Design the palm-side cover of a human-sized robot hand. It hides cables and carries a grip pad and the foot of the thumb's rubber boot.

Datum: the middle of the wrist axis; x toward the little finger, y toward the palm, z toward the fingertips.
- It meets the metal back shell at y = 4, from z = 22 to 87. There the hand is up to 91 mm wide.
- M2.5 threads face the palm at x, z = (-0.3, 75) and (19.9, 65) on faces at y = 10.4, and at (25.5, 35) on a face at y = 4.
- The boot's foot is an ellipse 37 mm wide and 46 mm high with a 1.6 mm wall, centred at (-29, 20, 58). It faces 55° round from the thumb side toward the palm. The thumb moves through it.
- The grip pad is a 2 mm sheet, glued on a flat at y = 17.2.

Four fingertips may press on the pad with 9 N each. 200 hands a year.

The shape joins a rounded palm, a slanted thumb opening and deep screw posts. A mould for that wouldn't pay at 200 a year, so it is printed in PA12 powder with a general wall of 1.6 mm.

Round the thumb the shell swells into a mound that ends in the boot's ellipse. A collar stands 2 mm out of it, set in 1.8 mm so that the boot's wall slips over and is glued flush with the mound. The opening inside leaves the collar about 1.1 mm thick.

The pad gets a flat recess with a 1.4 mm floor. The two upper screw posts run from that floor down to the frame, so the 36 N from the fingertips goes straight into metal. The third post holds the lower end to the back shell. Posts are 7 mm across, with 4.8 mm wells that sink the screw heads to 2.5 mm above the seats.

At the pad's upper end the shell's wall starts at y = 16.9 and the floor ends at y = 17.2. A floor no larger than the pad would hang there on a neck of only 0.3 mm, too thin to print soundly or to carry the grip. So the floor runs on 2 mm under the wall round that end, down to z = 50 on the thumb side and z = 66 on the other, and its full 1.4 mm carries through. Below that the wall starts low enough to meet almost the whole floor by itself.

The part in CadQuery (millimetres):

```python
"""Palm shell."""

import math
import cadquery as cq

FINGER_PITCH, FINGERS_X = 20.2, -0.3
WEBS_X = [FINGERS_X + k * FINGER_PITCH for k in (-1, 0, 1)]  # between the fingers
THREAD = {1.6: (0.35, 1.25, 1.8, 0), 2: (0.4, 1.6, 2.2, 4.5), 2.5: (0.45, 2.05, 2.7, 5.6), 3: (0.5, 2.5, 3.4, 6.72), 4: (0.7, 3.3, 4.5, 0), 6: (1, 5, 6.6, 0)}
PARTING = 4
HAND_ROWS = [
    (9, -29, 24, -9, 9, 6, 0.02), (17, -29.8, 24.8, -10.3, 9.8, 6, 0.05), (23.5, -30.6, 25.8, -13, 11.5, 5.5, 0.15), (28, -33.6, 30, -15.4, 13.5, 5, 0.22),
    (33, -37, 33.1, -16.2, 15, 5, 0.24), (42, -41.5, 37.1, -16.8, 16.5, 5, 0.25), (51, -44.3, 39.8, -17.2, 17.5, 5, 0.26), (62, -46.3, 41.7, -17.3, 18, 5, 0.27),
    (75, -47.3, 42.9, -17, 18.5, 5, 0.27), (87, -47.1, 43.5, -16.2, 18.5, 5, 0.27), (99, -45.5, 43.2, -14.5, 18, 5, 0.27)]
SHELL_TOP, SHELL_FOOT = 87.3, 22.2
FRAME_PALM = 10.4
FRAME_SCREWS = list(zip(WEBS_X, (73, 75, 65)))
PALM_WALL, PALM_POST_D, PALM_WELL_D = 1.6, 6.4, 4.8
PALM_FOOT_SCREWS = [(25.5, 35)]
PALM_POSTS = [*((at, FRAME_PALM) for at in FRAME_SCREWS[1:]), *((at, PARTING) for at in PALM_FOOT_SCREWS)]  # and the y that each stands on
PALM_PAD = [(-5.5, 83, 3), (23, 83, 4), (31, 72, 8), (28, 54, 20), (20, 42, 4), (2, 42, 4), (2, 63, 12), (-5.5, 72, 4)]
PALM_PAD_LAP = [(-7.5, 85, 5), (24, 85, 6), (33.1, 72.5, 10), (32, 66), (0, 50), (0, 62.3, 10), (-7.5, 71.3, 6)]  # the pad's floor runs on 2 mm under the wall round its upper end
PALM_PAD_SEAT = 17.2
FACET_AT, FACET_TURN, FACET = (-29, 20, 58), 55, (18.5, 23)  # the face that the thumb boot sits on, and its half axes
COLLAR_L, BOOT_WALL = 2, 1.6
Y, Z = cq.Vector(0, 1, 0), cq.Vector(0, 0, 1)
FAR = 60


def outline(y, corners):
    """A closed outline at y through corners (x, z) or (x, z, radius)."""
    spots = [cq.Vector(c[0], c[1], 0) for c in corners]
    path = cq.Workplane("XZ", origin=(0, y, 0))
    for k, corner in enumerate(corners):
        here, run = spots[k], [spots[k]]
        if len(corner) > 2:
            r = corner[2]
            back, on = (spots[k - 1] - here).normalized(), (spots[(k + 1) % len(spots)] - here).normalized()
            half = back.getAngle(on) / 2
            run = [here + back * (r / math.tan(half)), here + (back + on).normalized() * (r / math.sin(half) - r), here + on * (r / math.tan(half))]
        path = path.lineTo(run[0].x, run[0].y) if k else path.moveTo(run[0].x, run[0].y)
        if len(run) == 3:
            path = path.threePointArc((run[1].x, run[1].y), (run[2].x, run[2].y))
    return path.close()


def slab(start, end, corners):
    """Extrudes an outline along y."""
    return outline(start, corners).extrude(start - end)


def rod(x, y, z, d, length):
    """A cylinder that runs from y towards the palm."""
    return cq.Workplane("XZ", origin=(x, y, z)).circle(d / 2).extrude(-length)


def section(z, x0, x1, palm, n, mid, count=28):
    """The palm half of the outline at height z, widest at y = mid."""
    fine = []
    for k in range(401):
        t = math.copysign(abs(math.cos(k * math.pi / 400)) ** (2 / n), 200 - k) if k != 200 else 0
        rise = math.sin(k * math.pi / 400) ** (2 / n) if 0 < k < 400 else 0
        fine.append(cq.Vector((x0 + x1) / 2 + t * (x1 - x0) / 2, mid + (palm - mid) * rise, z))
    run = [0]
    for a, b in zip(fine, fine[1:]):
        run.append(run[-1] + (b - a).Length)
    points, i = [fine[0]], 0
    for k in range(1, count):
        s = run[-1] * k / count
        while run[i + 1] <= s:
            i += 1
        points.append(fine[i] + (fine[i + 1] - fine[i]) * ((s - run[i]) / (run[i + 1] - run[i])))
    points.append(fine[-1])
    ways = [Y * (run[-1] / count), Y * (-run[-1] / count)]
    bow = cq.Edge.makeSpline(points, tangents=ways, parameters=list(range(count + 1)), scale=False)
    return cq.Wire.assembleEdges([bow, cq.Edge.makeLine(cq.Vector(x0, mid, z), cq.Vector(x1, mid, z))])


def even(rows, count):
    """Rows at even steps, on curves that pass through the given ones and never overshoot them."""
    steps = [math.hypot(b[0] - a[0], max(abs(v - u) for u, v in zip(a[1:5], b[1:5]))) for a, b in zip(rows, rows[1:])]
    rates = [[(v - u) / h for u, v in zip(a, b)] for a, b, h in zip(rows, rows[1:], steps)]
    slopes = [rates[0], *([2 * p * q / (p + q) if p * q > 0 else 0 for p, q in zip(a, b)] for a, b in zip(rates, rates[1:])), rates[-1]]
    out = []
    for i in range(count):
        s, k = i * sum(steps) / (count - 1), 0
        while k < len(steps) - 1 and s > steps[k]:
            s, k = s - steps[k], k + 1
        t, h = s / steps[k], steps[k]
        out.append([(1 + 2 * t) * (1 - t) ** 2 * a + t * (1 - t) ** 2 * h * p + t * t * (3 - 2 * t) * b + t * t * (t - 1) * h * q for a, b, p, q in zip(rows[k], rows[k + 1], slopes[k], slopes[k + 1])])
    return out


def hand_skin(mid, wall=0):
    """A smooth solid along z through the rows, from y = mid to the palm; with wall, the room inside it."""
    rows = [(z, x0 + wall, x1 - wall, back + wall, palm - wall, n, crown) for z, x0, x1, back, palm, n, crown in HAND_ROWS]
    wires = [section(z, x0, x1, palm, n, mid) for z, x0, x1, _, palm, n, _ in even(rows, 24)]
    return cq.Workplane(obj=cq.Solid.makeLoft(wires))


FACET_OUT = cq.Vector(-math.cos(math.radians(FACET_TURN)), math.sin(math.radians(FACET_TURN)), 0)
FACET_PLANE = cq.Plane(origin=FACET_AT, xDir=Z.cross(FACET_OUT), normal=FACET_OUT)


def facet_ring(inset, offset=0):
    return cq.Workplane(FACET_PLANE).workplane(offset=offset).ellipse(FACET[0] - inset, FACET[1] - inset)


# under the thumb, with the collar that the boot is glued round
mound = (
    facet_ring(0).extrude(-24)
    .union(facet_ring(BOOT_WALL + 0.2).extrude(COLLAR_L))
    .intersect(cq.Workplane(origin=(-FAR, PARTING + 3, 0)).box(2 * FAR, FAR - PARTING - 3, 100, centered=False))
)

room = hand_skin(PARTING - 1, PALM_WALL).cut(
    cq.Workplane(FACET_PLANE).workplane(offset=-PALM_WALL).rect(400, 400).extrude(200)
)

shell = (
    hand_skin(PARTING)
    .cut(facet_ring(-4).extrude(20))
    .union(mound)
    .union(slab(PALM_PAD_SEAT - 3, PALM_PAD_SEAT, PALM_PAD))
    .cut(room)
    .cut(facet_ring(BOOT_WALL + 1.3, offset=5).extrude(-26))
    .intersect(cq.Workplane(origin=(-FAR, PARTING, SHELL_FOOT)).box(2 * FAR, FAR - PARTING, SHELL_TOP - SHELL_FOOT, centered=False))
    .union(slab(PALM_PAD_SEAT - 1.4, PALM_PAD_SEAT, PALM_PAD))
    .union(slab(PALM_PAD_SEAT - 1.4, PALM_PAD_SEAT, PALM_PAD_LAP))
    .cut(slab(PALM_PAD_SEAT, FAR, PALM_PAD))
)
for (x, z), foot in PALM_POSTS:
    top = PALM_PAD_SEAT if foot > PARTING else 13.5
    shell = (
        shell.union(rod(x, foot, z, PALM_POST_D + 0.6, top - foot))
        .cut(rod(x, foot, z, THREAD[2.5][2], 12))
        .cut(rod(x, foot + 2.5, z, PALM_WELL_D, 15))
    )

result = shell
```
